- Keeps a floating robot upright: at least 0.25 kg, as low in the hull as it will go.
- Datum: hull axis for heights, tail axis for y.
- Tray above it: underside at z = −22, 3 mm thick, with 4.5 mm holes on the centre line at y = 249.5 and 279.5 for M4 × 10 screws from above.
- Hull bore 82.5 mm, free from y = 238 to 291. The part passes through this bore on assembly, close to O-ring surfaces that mustn't be scratched. Keep 1.5 mm away from it.
- Dry inside, with some condensation.
- 150 a year.

Only a shallow segment of the bore is left under the tray, so the plate has to fill it. Steel reaches the mass there: about 738 mm² of section × 50 mm × 7.85 g/cm³ is 0.29 kg. Lead isn't needed.

I saw it from 60 × 16 mm flat bar. Two cuts at 57° to the vertical follow the round bore and leave the bottom 23 mm wide. The lower corners then lie 39.7 mm from the hull axis, 1.5 mm clear of the bore.

Cuts up to the top face would leave knife edges next to the seal surface. So the upper 4 mm are upright lands, and the corners are rounded to 3 mm in plan. The length of 50 mm leaves 1.5 mm at each end.

Two blind M4 threads, 30 mm apart, take the screws, which reach 7 mm into the steel. Zinc plating deals with condensation.

CAD program (CadQuery, mm):

```python
"""Ballast plate. Its origin is the middle of the plate, which lies at y = 264.5 and z = -30 in the hull; z points up."""

import math
import cadquery as cq

M4 = 4
M4_CORE = 3.3
TAP_DEPTH, CORE_DEPTH = 8, 9  # the M4 holes go 1 and 3 mm deeper: 9 mm of thread, 12 mm of core
BALLAST_L = 50
BALLAST_T = 16
BALLAST_W = 60
BALLAST_BEVEL, BALLAST_LAND, BALLAST_ROUND, BALLAST_SCREWS = 57, 4, 3, (-15, 15)
BALLAST_WAIST = BALLAST_W - 2 * (BALLAST_T / 2 - BALLAST_LAND) * math.tan(math.radians(BALLAST_BEVEL))  # its width at half height

flare = BALLAST_T / 2 * math.tan(math.radians(BALLAST_BEVEL))
top_x = BALLAST_WAIST / 2 + flare
bottom_x = BALLAST_WAIST / 2 - flare

bevels = (
    cq.Workplane("XZ")
    .polyline([
        (-bottom_x, -BALLAST_T / 2),
        (bottom_x, -BALLAST_T / 2),
        (top_x, BALLAST_T / 2),
        (-top_x, BALLAST_T / 2),
    ])
    .close()
    .extrude(BALLAST_L, both=True)
)

plate = (
    cq.Workplane("XY")
    .box(BALLAST_W, BALLAST_L, BALLAST_T)
    .edges("|Z")
    .fillet(BALLAST_ROUND)
    .intersect(bevels)
    .faces(">Z")
    .workplane(origin=(0, 0, 0))
    .pushPoints([(0, y) for y in BALLAST_SCREWS])
    .cboreHole(M4_CORE, M4, TAP_DEPTH + 1, CORE_DEPTH + 3)
)

result = plate
```
